In the robot's waist, leads pass through a fast hollow shaft, 38 mm across, inside a fixed plastic tube. The tube's flange is 54 mm across and 3 mm thick, and is fixed to the reducer's cover by three M3 screws on a 46 mm circle, into threads 6 mm deep.

The trouble is that the shaft ends flush with that cover, so the flange would rub on it at up to 3000 rpm. Design what goes between flange and cover to keep them apart. All sizes are about the shaft's axis. It carries only the screws' clamping force, in a closed, dry space. 200 a year.

A flat ring lifts the flange by its own thickness. I make it 1 mm: that is enough to clear a shaft end that doesn't move axially, and an M3 × 8 screw still has 8 − 3 − 1 = 4 mm in the thread.

The outside matches the flange at 54 mm. The bore is 40 mm, 1 mm clear of the shaft all round, and leaves 1.3 mm of metal inside the three 3.4 mm screw holes. The flange's own screws hold and centre the ring, so it needs no fixing of its own.

Laser-cut 5052 sheet gives the thickness directly and doesn't creep under the screws as plastic would. Tumbling takes off the burr, which could otherwise tilt the flange.

CAD program (CadQuery, mm):

```python
"""Tube spacer. Lies under the waist tube's flange, on the reducer's cover and clear of its shaft."""

import cadquery as cq

METRIC = {3: (0.5, 3.4, 5.5, 2.5), 4: (0.7, 4.5, 7, 3), 5: (0.8, 5.5, 8.5, 4), 6: (1, 6.6, 10, 5)}
HAT_25 = dict(shaft=38, tube=(24, 21, 54, 46))
TUBE_RELIEF = 1  # a ring holds the cable tube's flange this far off the end of the fast shaft

_, _, flange, pitch = HAT_25["tube"]
spacer = (
    cq.Workplane("XY")
    .circle(flange / 2)
    .circle(HAT_25["shaft"] / 2 + TUBE_RELIEF)
    .polarArray(pitch / 2, 0, 360, 3)
    .circle(METRIC[3][1] / 2)
    .extrude(TUBE_RELIEF)
)

result = spacer
```
